Behind the purge valve of a CO2 dryer, 1.25 g/s of liquid expands to nearly room pressure and turns partly to dry ice, which this tube must bring, with the alcohol it carries, into a heated condenser without plugging. Its ends fit twin-ferrule sockets for 6 mm tube, 15 mm deep: the valve's opens to the left and its floor is the datum, and the condenser's opens upward, 17 mm to the left, 203 mm to the front and 115 mm below. Other valves' outlet fittings hang from above as low as 25 mm below the datum, their nearest nut reaching to 36 mm left of it at 95 mm to the front, and production is 40 a year.

Dry ice lodges at corners and low points, so this tube has neither. From the valve it runs 36 mm to the left, sweeps round, falls steadily at 18 degrees and turns down into the condenser. Only the first short leg is level, and it lies right behind the valve's jet.

There are just two bends, both on a 15 mm radius, and no fitting between the ends. The first leg is as short as the socket allows: 15 mm inside it, under 5 mm of straight tube, then the bend. The slope passes beneath and beside the hanging fittings.

The wall is 1 mm and the bore 4 mm. If all the CO2 became gas, 1.25 g/s / 1.8 g/l = 0.69 l/s would move at 55 m/s, fast enough to carry loose ice along.

Annealed 316L stays tough in the cold, resists alcohol and bends without kinking: the outside stretches by 3 / 15 = 20%. Each tube is bent to the same three straight legs.

CAD program (FreeCAD, mm):

```python
"""Purge exhaust tube."""

import math
import FreeCAD as App
import Part
from FreeCAD import Vector

DECK_Z = 927
DECK_Y = -190
DECK_T = 5
METERING_X, METERING_PITCH = 158, 95
METERING_OUTLET_Z = -27
METERING_BODY = 30
METERING = Vector(METERING_X, DECK_Y + METERING_PITCH, DECK_Z - DECK_T)  # purge
BIG_TUBE_D = 6  # 6 mm tube
TUBE_WALL, TUBE_BEND = 1, 15
SOCKET_FLOOR = 10
CONDENSER_H = 182
CONDENSER_Z = 570
CONDENSER_TOP_H = 12
COUPLING_PROUD = 6
CONDENSER_X, CONDENSER_Y = 118, -274
CONDENSER = Vector(CONDENSER_X, CONDENSER_Y, CONDENSER_Z)
CONDENSER_LID = CONDENSER + Vector(0, 0, CONDENSER_H + CONDENSER_TOP_H)
CONDENSER_INLETS = ((-18, 14), (-2, -24))  # bleed and purge come in
METERING_OUTLET = METERING + Vector(-METERING_BODY / 2, 0, METERING_OUTLET_Z)  # faces left

LEVEL = 827
TRAP = CONDENSER_LID + Vector(*CONDENSER_INLETS[1], COUPLING_PROUD + SOCKET_FLOOR)
TUBE = [
    *[METERING_OUTLET - Vector(x, 0, 0) for x in (SOCKET_FLOOR, 46)],
    Vector(TRAP.x, TRAP.y, LEVEL),
    TRAP,
]  # dry ice from the needle falls to the condenser past no valve or elbow


def pipe(corners, d, inside, radius):
    """A bent tube or hose, its origin at the first corner."""
    corners = [corner - corners[0] for corner in corners]
    edges = []
    start = corners[0]
    for before, corner, after in zip(corners, corners[1:], corners[2:]):
        back = (before - corner).normalize()
        ahead = (after - corner).normalize()
        half = back.getAngle(ahead) / 2
        setback = radius / math.tan(half)
        bend_start = corner + back * setback
        bend_middle = corner + (back + ahead).normalize() * (radius / math.sin(half) - radius)
        bend_end = corner + ahead * setback
        edges.append(Part.LineSegment(start, bend_start).toShape())
        edges.append(Part.Arc(bend_start, bend_middle, bend_end).toShape())
        start = bend_end
    edges.append(Part.LineSegment(start, corners[-1]).toShape())
    path = Part.Wire(edges)

    outer, bore = [
        path.makePipeShell([Part.Wire([Part.makeCircle(size / 2, Vector(0, 0, 0), corners[1])])], True, False)
        for size in (d, inside)
    ]
    return outer.cut(bore)


result = pipe(TUBE, BIG_TUBE_D, BIG_TUBE_D - 2 * TUBE_WALL, TUBE_BEND)
Part.show(result)
```
